In each small robot joint a slipping clutch protects the gear when the brake catches. It is a stack on the motor shaft: plate, wave spring, plate, friction disc, brake star, friction disc, plate, circlip. Design the plate; all three are alike.

The shaft is 13 mm across with two flats 12.1 mm apart. The friction discs are 13 × 17.6 × 0.8 mm and must rub on plates that turn with the shaft, so that neither spring nor circlip is dragged round. The spring presses with 75 N. The clutch slips at 0.35 Nm, half of it on each of the two rubbing plates.

One plate goes in through a hole 18.6 mm across and runs just behind it, inside the bearing's wave spring, which stands still and is 19 mm across inside. Each may be 0.6 mm thick at most. They have to slide freely along the shaft as the linings wear. It runs dry, at up to 3,030 rpm. We use 36,000 a year.

Thirty-six thousand flat rings a year call for a stamping. Hard-rolled 301 strip is flat and springy as it comes, so there is no hardening afterwards to warp a plate only 0.5 mm thick. Tumbling takes off the burr that would score the lining.

The outside is 17.6 mm, the same as the friction disc, so the whole lining is backed and the plate still passes the 18.6 mm hole with 0.5 mm all round and clears the bearing's spring by 0.7 mm.

The hole copies the shaft: 13.1 mm round, with flats 12.2 mm apart. That is 0.05 mm of play on each side, enough to slide and little enough to keep the plate from turning over the flats. Each flat is about 4.8 mm long, so half the slip torque presses on its edge with 0.175 Nm / 4.8 mm = 36 N. Hard strip bears that on a 0.5 mm edge. The small play makes fitting a little fiddly.

The model, in FreeCAD:

```python
"""Small clutch plate."""

import math
import FreeCAD as App
import Part
from FreeCAD import Vector

stub_r = 6.5  # rotor shaft in 6802 bearings
washer_r, clutch_plate, flats = 8.8, 0.5, 12.1  # its clutch slips at 35 Nm on the joint
PLATE_PLAY = 0.05

hole_r = stub_r + PLATE_PLAY
y = flats / 2 + PLATE_PLAY
x = math.sqrt(hole_r**2 - y**2)

hole = Part.Wire([
    Part.Arc(Vector(x, -y, 0), Vector(hole_r, 0, 0), Vector(x, y, 0)).toShape(),
    Part.LineSegment(Vector(x, y, 0), Vector(-x, y, 0)).toShape(),
    Part.Arc(Vector(-x, y, 0), Vector(-hole_r, 0, 0), Vector(-x, -y, 0)).toShape(),
    Part.LineSegment(Vector(-x, -y, 0), Vector(x, -y, 0)).toShape(),
])

plate = Part.makeCylinder(washer_r, clutch_plate)
plate = plate.cut(Part.Face(hole).extrude(Vector(0, 0, clutch_plate)))

result = plate
Part.show(result)
```
